A pull link is wanted between the closing lever and the stopper of a swing-top bottle. Measure from the axis on which the pull seats the link in the lever's two eyes: they lie at X = ±21 mm, are wound from 2.4 mm wire and are open by about 4.5 mm. The stopper hangs on the link 48.4 mm above, by a cross hole 23.6 mm long along X. The hole is a rounded triangle, 11.6 mm wide at the top and 6.4 mm high, and the finished link has to be threaded through it. The lever's arms lie between, with outer faces at X = ±22.9 by the eyes and ±20.2 at 19 mm up. The neck's radius is about 14 mm at the eyes. Closing pulls with up to 240 N in all. When slack, the link must stay hooked, yet it is fitted by hand without tools. Wine and washing water reach it; the yearly need is 500,000.

A link that is threaded through one neighbour and sprung into the other is best a single bent wire: 2.4 mm stainless spring steel 301, formed in one plane on a CNC wire former.

The straight bridge has its legs 35.2 mm apart at the corners. Those corners have a 3 mm centreline radius, 1.8 mm inside or 0.75 wire diameters, tight enough to pass the cross hole. From there the legs splay to 52.4 mm overall at a gentle knee, which takes them outside the lever's arms.

At the bottom each leg curls inward through its eye on a 4.5 mm radius. The last stretch turns back up by 38°, so a slack hook does not slide out; the legs must be spread to free it.

The worst bending is in the bridge at the end of the stopper's hole: 120 N × 9 mm / 1.36 mm³ = about 800 MPa. That needs spring wire, not soft wire.

The model, in OpenSCAD:

```openscad
// Bail, drawn as it sits under tension.

$fn = 96;

HEIGHT = 316;
SOCKET_Z = 292.5;
SEAT_Z = 3;  // the bail's bridge above the head's underside
FLANGE = 3;
SQUEEZE = 0.7;
WIRE = 2.4;
CRANK = 20;  // from the lever's pivots to the bail's hooks
PAST_CENTRE = 15;  // degrees, where the shut lever rests on the neck
BRIDGE_X = 17.6;
CORNER_R = 3;
KNEE_X = 25.3;
KNEE_Z = 11;
KNEE_R = 25;
CURL_X = 24;
CURL_R = 4.5;
HOOK_X = 18.2;
TIP_X = 16.3;
TIP_RISE = 1.5;  // the tips turn up behind the eyes, and keep the slack bail hooked
HEAD_Z = HEIGHT + FLANGE - SQUEEZE;
BRIDGE_Z = HEAD_Z + SEAT_Z;
HOOK_Y = CRANK * sin(PAST_CENTRE);
HOOK_Z = SOCKET_Z - CRANK * cos(PAST_CENTRE);
BAIL_L = norm([HOOK_Y, BRIDGE_Z - HOOK_Z]);
BEND_STEP = 2;  // degrees of bend per facet

// The corners [x, y, z, bend radius] of a symmetric wire, from those of its right half.
function mirrored(half) = concat(half, [
    for (i = [len(half) - 1 : -1 : 0])
        let (c = half[i])
        if (c.x != 0) [-c.x, c.y, c.z, c[3]]
]);

// Tip, hook, curl, knee and bridge; the origin is on the hooks' axis.
function bail_corners() = mirrored([
    [TIP_X, 0, TIP_RISE, 0],
    [HOOK_X, 0, 0, CURL_R],
    [CURL_X, 0, 0, CURL_R],
    [KNEE_X, 0, KNEE_Z, KNEE_R],
    [BRIDGE_X, 0, BAIL_L, CORNER_R],
]);

// Headings are angles in the XZ plane, from +x towards +z.
function heading(from, to) = atan2(to.z - from.z, to.x - from.x);
function ahead(a) = [cos(a), 0, sin(a)];
function left(a) = [-sin(a), 0, cos(a)];

// The stations [point, heading] along a left-hand bend.
function bend(before, corner, after, r) =
    let (
        a = heading(before, corner),
        turn = (heading(corner, after) - a + 360) % 360,
        setback = r * tan(turn / 2),  // from the corner to the ends of its bend
        centre = corner - setback * ahead(a) + r * left(a),
        steps = ceil(turn / BEND_STEP)
    )
    [for (i = [0 : steps])
        let (b = a + turn * i / steps)
        [centre - r * left(b), b]];

// A round wire through the stations of a path in the XZ plane.
module wire(path, d) {
    n = $fn;
    last = len(path) - 1;
    polyhedron(
        points = [
            for (s = path, j = [0 : n - 1])
                let (t = 360 * j / n)
                s[0] + d / 2 * (cos(t) * left(s[1]) - sin(t) * [0, 1, 0])
        ],
        faces = [
            [for (j = [0 : n - 1]) j],
            for (k = [0 : last - 1], j = [0 : n - 1])
                let (next = (j + 1) % n)
                [k * n + j, (k + 1) * n + j, (k + 1) * n + next, k * n + next],
            [for (j = [n - 1 : -1 : 0]) last * n + j],
        ],
        convexity = 6
    );
}

corners = bail_corners();
points = [for (c = corners) [c.x, c.y, c.z]];
end = len(points) - 1;

path = [
    [points[0], heading(points[0], points[1])],
    for (i = [1 : end - 1])
        each bend(points[i - 1], points[i], points[i + 1], corners[i][3]),
    [points[end], heading(points[end - 1], points[end])],
];

wire(path, WIRE);
```
